Coolant on the deck must not get into a robot's base through the opening underneath, which a 2 mm steel plate closes against a milled rim with a 0.5 mm gap. From the robot's upright axis, the opening is a 98 mm radius circle joined to a box 130 mm wide that ends at x 114, and the recess for the plate is a 112 mm radius circle joined to a box 158 mm wide that ends at x 121. Seven M4 screws stand at 105 mm radius at 70°, 125°, 180°, 235° and 290°, and at (110, ±72) mm; 300 seals are needed a year.

The thin plate is held at only seven points, and the two rear screws stand 144 mm apart. A stiff seal would lift the plate between them. The gasket is therefore soft closed-cell foam, 0.75 mm thick, squeezed by a third in the 0.5 mm gap. At about 13 kPa, the 144 mm run along the rear edge, 6.75 mm wide, pushes back with only about 13 N. Nothing but the foam holds that gap, and a screw driven home would crush it. Each screw therefore goes in with thread-locker and stops a third of a turn after the plate lies on the foam, which is 0.23 mm at the M4 pitch of 0.7 mm.

The inner edge follows the opening. The outer edge stays 0.5 mm inside the recess along the round part and the sides, so the sheet drops in without curling up. Seven 4.5 mm holes let the screws pass and hold the gasket in place during assembly.

It is cut by laser from sheet, in one piece, so there is no joint to leak and no cutting die to pay for.

CAD program (FreeCAD, mm):

```python
"""Bottom gasket."""

import math
import FreeCAD as App
import Part
from FreeCAD import Vector

THIN_FOAM = 0.75  # under a cover: soft closed-cell foam, which follows the cover's bow between its screws
CLEAR = {3: 3.4, 4: 4.5, 5: 5.5, 6: 6.6, 8: 9, 10: 11}
DRUM_R = 105
DRUM_WALL = 7
BOX_HALF = 72
HATCH_BACK, HATCH_RIM = 114, 14  # opening under the drum


def polar(r, angle):
    return r * math.cos(math.radians(angle)), r * math.sin(math.radians(angle))


HATCH_SCREWS = [*(polar(DRUM_R, a) for a in (70, 125, 180, 235, 290)), (110, BOX_HALF), (110, -BOX_HALF)]


def hatch_outline(grow):
    """The opening under the base's drum, grown all round, but only half as much at the rear."""
    radius = DRUM_R - DRUM_WALL + grow
    half = BOX_HALF - DRUM_WALL + grow
    back = HATCH_BACK + grow / 2
    corner = 6 + grow / 2
    blend = 20

    # centre of the blend between the drum's circle and the straight side
    cy = half + blend
    cx = math.sqrt((radius + blend) ** 2 - cy ** 2)
    scale = radius / (radius + blend)
    tx, ty = cx * scale, cy * scale
    middle = Vector(tx - cx, ty - cy, 0) + Vector(0, -blend, 0)
    middle.normalize()
    mx, my = cx + blend * middle.x, cy + blend * middle.y
    bulge = corner * math.sqrt(0.5)

    edges = [
        Part.Arc(Vector(tx, ty, 0), Vector(-radius, 0, 0), Vector(tx, -ty, 0)).toShape(),
        Part.LineSegment(Vector(back, -(half - corner), 0), Vector(back, half - corner, 0)).toShape(),
    ]
    for side in (1, -1):
        edges += [
            Part.Arc(Vector(tx, side * ty, 0), Vector(mx, side * my, 0), Vector(cx, side * half, 0)).toShape(),
            Part.LineSegment(Vector(cx, side * half, 0), Vector(back - corner, side * half, 0)).toShape(),
            Part.Arc(
                Vector(back - corner, side * half, 0),
                Vector(back - corner + bulge, side * (half - corner + bulge), 0),
                Vector(back, side * (half - corner), 0),
            ).toShape(),
        ]
    return Part.Face(Part.Wire(Part.sortEdges(edges)[0]))


def pierced(blank, points, d, thickness):
    """The same flat blank with round holes."""
    holes = [Part.makeCylinder(d / 2, thickness + 2, Vector(x, y, -1)) for x, y in points]
    return blank.cut(holes)


thickness = THIN_FOAM

blank = hatch_outline(HATCH_RIM - 0.5).extrude(Vector(0, 0, thickness))
opening = hatch_outline(0).extrude(Vector(0, 0, thickness + 2))
opening.translate(Vector(0, 0, -1))

result = pierced(blank.cut(opening), HATCH_SCREWS, CLEAR[4], thickness)
Part.show(result)
```
